A worm gearmotor moves the heater of a doner machine by a roller chain. It hangs under a 40 mm box beam that runs front to rear. We need its bracket, 150 a year.

Datum: the motor's shaft axis, which points sideways, at the motor's mounting face.
- The beam's underside is 28 mm above the axis. Sideways it reaches from 28 mm inward of the mounting face to 12 mm outward. The beam runs on 91 mm to the rear. A post ends 98 mm in front.
- The motor has an 18 mm spigot and three M5 threads on a 44 mm circle, one of them straight to the rear. Its body lies inward of the mounting face and reaches 27 mm above the axis.
- The chain runs 26 mm outward from the mounting face. On its sprocket it reaches 23 mm from the axis.
- An M8 limit sensor points outward, 54.5 mm in front of the axis and level with it.
- A sheet guard needs two M4 threads behind the sprocket in the chain's plane, 22 mm below the axis and 10 mm above.

The chain pulls forward with 230 N, at most 600 N. Warm and greasy.

Motor, sensor and guard all hang from one beam, so one folded piece can hold them in line. I use 4 mm 304 stainless, laser-cut with a single bend, to be welded along the beam's underside.

The web is 130 mm long at the beam and begins 6 mm behind the post. The chain pulls in the web's own plane, where 600 N is little for 130 by 4 mm of steel. The pull lies 26 mm to the side, which twists the web with 16 N m, and the long weld takes that. The weld runs the whole length on the web's outer side. On the inner side it may run only over the front 60 mm, because the motor's body behind that leaves just 1 mm under the beam.

The web has an 18.2 mm hole for the spigot, three 5.5 mm holes for the motor and an 8.5 mm hole for the sensor. It reaches 36 mm below the axis, and its lower front corner is cut away. The edge of the rear motor hole is less than 4 mm from the start of the bend, where twice the thickness, 8 mm, is usual, so bending would draw the hole oval. So the laser leaves that hole out, and it is drilled to 5.5 mm after bending, from the motor's side, where the flange is out of the drill's way. That costs one more operation on each bracket.

At the rear a flange turns 35 mm outward, about 11 mm clear of the chain. It stiffens the web's free end and carries the guard's two M4 threads, for which 4 mm is nearly six turns.

The part in FreeCAD (millimetres):

```python
"""Slide motor bracket. x points outward, y to the rear and z up; the motor's shaft axis meets its mounting face at (368, 746.5, 212)."""

import math
import FreeCAD as App
import Part
from FreeCAD import Vector

X, Y = Vector(1, 0, 0), Vector(0, 1, 0)
CLEAR = {3: 3.4, 4: 4.5, 5: 5.5, 6: 6.6, 8: 9, 10: 10.5}  # clearance holes, ISO 273
RIB = 4


def sin(angle):
    return math.sin(math.radians(angle))


def cos(angle):
    return math.cos(math.radians(angle))


def circle_of(n, diameter, start=0):
    return [(diameter / 2 * cos(start + 360 * k / n), diameter / 2 * sin(start + 360 * k / n)) for k in range(n)]


def grid(us, vs):
    return [(u, v) for u in us for v in vs]


def xz(points, y=0):
    return [Vector(p[0], y, p[1]) for p in points]


def yz(points, x=0):
    return [Vector(x, p[0], p[1]) for p in points]


def holes(d, way, points, depth=12):
    """Round holes along way, depth to both sides of each point."""
    return [Part.makeCylinder(d / 2, 2 * depth, p - way * depth, way) for p in points]


SENSOR_HOLE = 8.5
BASE_REAR = 650
SLIDE_SENSOR_Y, SLIDE_SENSOR_Z = (392, 692), 212
BEAM_Z = 240
CHAIN_X = 394
CHAIN_Z = 212
CHAIN_PITCH = 9.525
CHAIN_LINKS = 60
SPROCKET_Y = (175, 175 + CHAIN_LINKS * CHAIN_PITCH)
SLIDE_BRACKET_X, SLIDE_MOTOR_BOLTS = 368, circle_of(3, 44)
SLIDE_MOTOR = Vector(SLIDE_BRACKET_X, SPROCKET_Y[1], CHAIN_Z)
GUARD_Y, GUARD_Z, GUARD_SCREWS = 784, (176, 236), grid([CHAIN_X], (190, 222))

# The web and its rear flange, bent from one sheet
front, bottom = BASE_REAR + 4, GUARD_Z[0]
r = 1.25 * RIB
bend = Vector(SLIDE_BRACKET_X + RIB + r, GUARD_Y - RIB - r, bottom)
middle = Vector(-cos(45), sin(45), 0)
tip = SLIDE_BRACKET_X + 35

p1 = Vector(SLIDE_BRACKET_X, front, bottom)
p2 = bend - X * (r + RIB)
p3 = bend + Y * (r + RIB)
p4 = Vector(tip, GUARD_Y, bottom)
p5 = Vector(tip, GUARD_Y - RIB, bottom)
p6 = bend + Y * r
p7 = bend - X * r
p8 = Vector(SLIDE_BRACKET_X + RIB, front, bottom)
profile = Part.Wire([
    Part.LineSegment(p1, p2).toShape(),
    Part.Arc(p2, bend + middle * (r + RIB), p3).toShape(),
    Part.LineSegment(p3, p4).toShape(),
    Part.LineSegment(p4, p5).toShape(),
    Part.LineSegment(p5, p6).toShape(),
    Part.Arc(p6, bend + middle * r, p7).toShape(),
    Part.LineSegment(p7, p8).toShape(),
    Part.LineSegment(p8, p1).toShape(),
])
part = Part.Face(profile).extrude(Vector(0, 0, BEAM_Z - bottom))

# The web's sloping lower front, with rounded corners
slope = [(front, 196), (710, bottom)]
corner = Part.makePolygon(yz(slope + [(front, bottom), slope[0]], SLIDE_BRACKET_X - 1))
part = part.cut(Part.Face(corner).extrude(X * (RIB + 2)))
corners = yz(slope, SLIDE_BRACKET_X + RIB / 2)
part = part.makeFillet(6, [e for e in part.Edges if any(e.CenterOfMass.distanceToPoint(c) < 0.01 for c in corners)])

part = part.cut(holes(18.2, X, [SLIDE_MOTOR]))
part = part.cut(holes(CLEAR[5], X, [SLIDE_MOTOR + p for p in yz(SLIDE_MOTOR_BOLTS[1:])]))
part = part.cut(holes(SENSOR_HOLE, X, [Vector(SLIDE_BRACKET_X, SLIDE_SENSOR_Y[1], SLIDE_SENSOR_Z)]))
part = part.cut(holes(4, Y, xz(GUARD_SCREWS, GUARD_Y), 5))
part = part.cut(holes(CLEAR[5], X, [SLIDE_MOTOR + p for p in yz(SLIDE_MOTOR_BOLTS[:1])]))  # the rear one is not laser-cut but drilled after bending, which would draw it oval

result = part
Part.show(result)
```
